A door hinge has one leaf on a sheet 1.5 mm thick and the other on a frame post, whose face is level with the back of that sheet. Something must fill the step under the post's leaf so that both leaves lie in one plane. Measured from the pin toward the post, the door's edge is at 0.5 mm, the post's face runs from 2.5 to 42.5 mm, and the leaf reaches 20 mm and is 40 mm high. Its two M5 screws are at 12.5 mm, 25 mm apart. Each hinge carries about 44 N sideways; the rig takes two a year.

Thickness is what matters: it must equal the door's 1.5 mm, or the pin will be strained when the screws are tightened. I therefore cut the packer from 5052-H32 sheet of that same thickness, by laser, with no further machining.

It is 40 mm high like the leaf and 17 mm wide, from 4 to 21 mm off the pin. The near edge leaves 3.5 mm to the door's edge, so the door can swing, and sits wholly on the post. The far edge shows 1 mm beyond the leaf.

Two 5.5 mm holes let the hinge's own screws hold it, so it needs no fastening of its own. The clamped stack passes the 44 N to the post by friction. Corners have a 2 mm radius.

The model, in CadQuery:

```python
"""Hinge packer."""

import cadquery as cq

M5_CLEAR = 5.5
JOINER_R = 2
DOOR_T = 1.5
HINGE_W = 40
HINGE_PITCH = 25

HINGE_HOLES = [(HINGE_PITCH / 2, s * HINGE_PITCH / 2) for s in (-1, 1)]
x0, x1 = 4, HINGE_W / 2 + 1
thickness = DOOR_T

result = (
    cq.Workplane("XY")
    .center((x0 + x1) / 2, 0)
    .rect(x1 - x0, HINGE_W)
    .extrude(thickness)
    .edges("|Z")
    .fillet(JOINER_R)
    .faces(">Z")
    .workplane(origin=(0, 0, thickness))
    .pushPoints(HINGE_HOLES)
    .hole(M5_CLEAR)
)
```
